Background: a piezo stack grows only 24 µm (free, 49 N/µm), and a stage needs at least 180 µm. This part turns the one into the other. Datum: stack's centre in plan, on the mounting face, z up, in mm.

- Stack with its glued end pieces: along y, 29 long, 5 high, 6.4 wide at the ends, 6.2 across its solder joints.
- Output: push towards -x on a flat screw end at (-6.6, 0, 2.5). A 21 N spring pushes back; with the guide's force it is up to 23 N at full stroke. This must keep over 200 N on the unpowered stack.
- Stiffness at the output: 0.08 N/µm or more, with the guide's help.
- Fixing: M2 cap screws at (9.4, ±4), 2.5 pins at (9.4, ±8.5).
- Room: x from -7.3 to 12.2, y ±19, z up to 5.5, heads included. Up to x = 6.8 the base lies 0.5 or more below the mounting face, clear of all that moves.
- Duty: 20 Hz for hours, in vacuum too.
- 300 a year.

Four arms slanted by 4.2° join two end blocks to a fixed anchor and a round nose. The ideal ratio is cot 4.2° = 13.6, or 327 µm before losses; about 210 µm is expected. A steeper slant of 8° would give 171 µm at best. The spring's 21 N, less about 2 N for bent flexures and the longer spring, puts about 250 N on the unpowered stack.

Each arm is 2.2 mm wide between hinges 0.25 mm thick and 2.5 mm long. At full stroke an arm pulls about 170 N, which is 136 MPa in a hinge, plus about 30 MPa of bending. Titanium grade 5 yields at 880 MPa and stretches less than aluminium, which the stiffness needs.

The blank is drilled, stress-relieved and ground to 5 mm, the stack's height. Wire-cutting then forms the outline, with 0.5 mm radii at the hinge roots. Electropolishing removes the recast skin, where cracks could start. The anchor is thinned to 3 mm, so the 2 mm screw heads end level with the top.

The model, in build123d:

```python
"""Amplifier."""

from math import cos, radians
from build123d import *

M1_6, M2, M3 = 1.6, 2, 3
CLEAR = {M1_6: 1.8, M2: 2.2, M3: 3.2}
DOWEL_Y = 8.5
DOWEL_SLIP = 2.53


def four(x, y):
    return [(i * x, j * y) for j in (-1, 1) for i in (-1, 1)]


ROOT_R = 0.3
ISLAND_W = 21.5
FIX_Y, FIX_T = 4, 3  # place of the screws, and metal under their heads
STACK_W = 5
ARM_ANGLE, ARM_W, HINGE_T, HINGE_L, HINGE_R = 4.2, 2.2, 0.25, 2.5, 0.5
WAIST_X, NECK_W, EAR_Y, SEAT_Y, BLOCK_END = 4.6, 2, 13.7, 14.5, 18.5
ARM_L = (EAR_Y - NECK_W / 2) / cos(radians(ARM_ANGLE))
BRIDGE_W, NOSE_R = 13.2, 0.9
ANCHOR_X, ANCHOR_L = 9.4, 4.4  # from the stack
ANCHOR_HOLES, ANCHOR_BORES = four(ANCHOR_X, FIX_Y)[1::2], four(ANCHOR_X, DOWEL_Y)[1::2]
CAP_W = 6.4
CAP_PLAY = 0.05
RIGHT, BACK = (Align.MIN, Align.CENTER), (Align.CENTER, Align.MIN)


def bridge_outlines():
    """The amplifier's outer and inner outline, as corners (x, y, radius)."""
    with BuildSketch() as bridge:
        with Locations(Location((WAIST_X, NECK_W / 2), -ARM_ANGLE) * Pos(0, ARM_L / 2)):
            Rectangle(HINGE_T, ARM_L + HINGE_T)
            Rectangle(ARM_W, ARM_L - 2 * HINGE_L)
        mirror(about=Plane.YZ)
        with Locations((0, EAR_Y)):
            Rectangle(BRIDGE_W, BLOCK_END - EAR_Y, align=BACK)
            Rectangle(CAP_W + CAP_PLAY, SEAT_Y - EAR_Y, align=BACK, mode=Mode.SUBTRACT)
        mirror(about=Plane.XZ)
        with Locations((-BRIDGE_W / 2, 0)):
            Rectangle(BRIDGE_W / 2 + ANCHOR_X, NECK_W, align=RIGHT)
        Rectangle(2 * WAIST_X - ARM_W, NECK_W, mode=Mode.SUBTRACT)
        with Locations((ANCHOR_X, 0)):
            Rectangle(ANCHOR_L, ISLAND_W)
    roots = [Vector(end) for edge in bridge.edges() if abs(edge.length - HINGE_L) < 0.05 for end in edge.vertices()]
    nose = [Vector(end) for end in bridge.edges().group_by(Axis.X)[0].sort_by(Axis.Y)[1].vertices()]
    return [[(p.X, p.Y, HINGE_R if p in roots else NOSE_R if p in nose else ROOT_R)
             for p in (edge.position_at(0) for edge in wire.order_edges())]
            for wire in (bridge.face().outer_wire(), *bridge.face().inner_wires())]


with BuildPart() as amplifier:
    with BuildSketch():
        for corners, mode in zip(bridge_outlines(), (Mode.ADD, Mode.SUBTRACT)):
            with BuildLine():
                FilletPolyline(*[c[:2] for c in corners], radius=[c[2] for c in corners], close=True)
            make_face(mode=mode)
    extrude(amount=STACK_W)
    with BuildSketch(Plane.XY.offset(FIX_T)), Locations((ANCHOR_X, 0)):
        Rectangle(ANCHOR_L + 2 * ROOT_R, ISLAND_W)
    extrude(amount=STACK_W, mode=Mode.SUBTRACT)
    with Locations(ANCHOR_HOLES):
        Hole(CLEAR[M2] / 2)
    with Locations(ANCHOR_BORES):
        Hole(DOWEL_SLIP / 2)

result = amplifier.part
```
